- Inspectors look through the closed cover of an electrical plug to see colour marks inside. This part fills the sight holes and keeps out dust and hosed water (IP55).
- The cover is white polycarbonate, 1.8 mm thick. Its outer face curves with a radius of 105 mm lengthwise and 45 mm across.
- It has four 4.7 mm holes, 8.7 mm apart lengthwise and 11.6 mm across. The datum is the middle of the four.
- Inside the cover, a wall stands 8.7 mm from the datum at the centre line and curves toward the holes at its sides.
- Nothing may stand proud of the cover's face.
- Fitted by hand from inside; 100,000 a year.

Four loose lenses would mean four handlings and four joints to line up, so I join them on one plate. It is moulded in clear polycarbonate, the cover's own plastic, and can be welded ultrasonically without glue.

The plate is 1.4 mm thick and follows the curve of the cover's inner face. The lenses are 4.6 mm across, which leaves 0.05 mm all round in their holes, and their tops continue the cover's outer curve. The end near the inner wall is cut to the wall's arc, 0.36 mm clear of it.

A ridge 5.8 mm in diameter surrounds each lens. Its crest lies in one plane while the plate curves away beneath, so it stands 0.39 mm high lengthwise of the lens and 0.45 mm high across from it. It touches the cover first, melts in the weld and seals that hole by itself. The mould is polished so that the lenses come out clear.

CAD program (FreeCAD, mm):

```python
"""Window insert. X runs lengthwise, away from the inner wall, Y across, and Z out through the cover's face.

The datum, the middle of the four holes, is at X 28.65, Y 0; the cover's outer face is at Z 39.35 there.
"""

import FreeCAD as App
import Part
from FreeCAD import Vector
import math

WALL, RIB, SEAM = 1.8, 1.6, 0.2
PANEL_X = 23
PANEL_TOP = 39.5
PANEL_R = 105
PANEL_CROSS_R = 45
WINDOW_D, WINDOWS = 4.7, [(x, y) for x in (24.3, 33) for y in (-5.8, 5.8)]
INSERT_END, INSERT_WIDTH, PLATE, RIDGE_R, RIDGE = 37, 19.6, 1.4, 2.9, 0.35
RIM_Z = 22.8
SEAL = 2.4
SQUEEZE = 0.6
LEDGE_Z = RIM_Z + SEAL - SQUEEZE
PAD_WAIST = 18
PAD_WAIST_R = 33
PAD_GAP = 0.2
RECESS_Z = LEDGE_Z + WALL


def turned(profile):
    """A solid about Z from (radius, height) corners."""
    points = [Vector(r, 0, z) for r, z in profile]
    face = Part.Face(Part.makePolygon(points + points[:1]))
    return face.revolve(Vector(0, 0, 0), Vector(0, 0, 1), 360)


def panel(inset=0):
    """A spindle whose upper side is the cover's outer face, or the face that far inside it."""
    radius = PANEL_R - inset
    centre_z = PANEL_CROSS_R - PANEL_R
    x = radius * math.cos(math.radians(55))
    z = centre_z + radius * math.sin(math.radians(55))
    crown = Part.Arc(Vector(x, 0, z), Vector(0, 0, centre_z + radius), Vector(-x, 0, z)).toShape()
    sides = Part.makePolygon([Vector(-x, 0, z), Vector(-x, 0, 0), Vector(x, 0, 0), Vector(x, 0, z)])
    face = Part.Face(Part.Wire([crown] + sides.Edges))
    spindle = face.revolve(Vector(0, 0, 0), Vector(1, 0, 0), 360)
    # The seam goes to the underside
    spindle.Placement = App.Placement(
        Vector(PANEL_X, 0, PANEL_TOP - PANEL_CROSS_R), App.Rotation(Vector(1, 0, 0), 180)
    )
    return spindle


def land(x, y):
    """The point above (x, y) on the face that the lenses stand on, and the normal there."""
    axis_z = PANEL_TOP - PANEL_CROSS_R
    drop = PANEL_R - PANEL_CROSS_R
    dx = x - PANEL_X
    reach = math.sqrt((PANEL_R - WALL) ** 2 - dx**2)
    cross_r = reach - drop
    dz = math.sqrt(cross_r**2 - y**2)
    normal = Vector(dx, y * reach / cross_r, dz * reach / cross_r)
    return Vector(x, y, axis_z + dz), normal


def make_window_insert():
    """A ridge round each lens directs the ultrasonic weld; it melts into the cover and seals the window."""
    height = PANEL_TOP - RECESS_Z
    plate = Part.makeBox(
        INSERT_END - PAD_WAIST, INSERT_WIDTH, height, Vector(PAD_WAIST, -INSERT_WIDTH / 2, RECESS_Z)
    )
    waist = Part.makeCylinder(
        PAD_WAIST_R - (PAD_GAP + RIB + 0.5), height, Vector(PAD_WAIST + PAD_WAIST_R, 0, RECESS_Z)
    )
    plate = plate.common(waist).common(panel(WALL))

    lenses = [Part.makeCylinder(WINDOW_D / 2 - 0.05, 15, Vector(x, y, RECESS_Z)) for x, y in WINDOWS]
    window_insert = plate.multiFuse(lenses).common(panel()).cut(panel(WALL + PLATE))

    ridges = []
    for x, y in WINDOWS:
        point, normal = land(x, y)
        ridge = turned([(RIDGE_R - 0.4, -SEAM), (RIDGE_R + 0.4, -SEAM), (RIDGE_R, RIDGE)])
        ridge.Placement = App.Placement(point, App.Rotation(Vector(0, 0, 1), normal))
        ridges.append(ridge)
    return window_insert.multiFuse(ridges).removeSplitter()


result = make_window_insert()
Part.show(result)
```
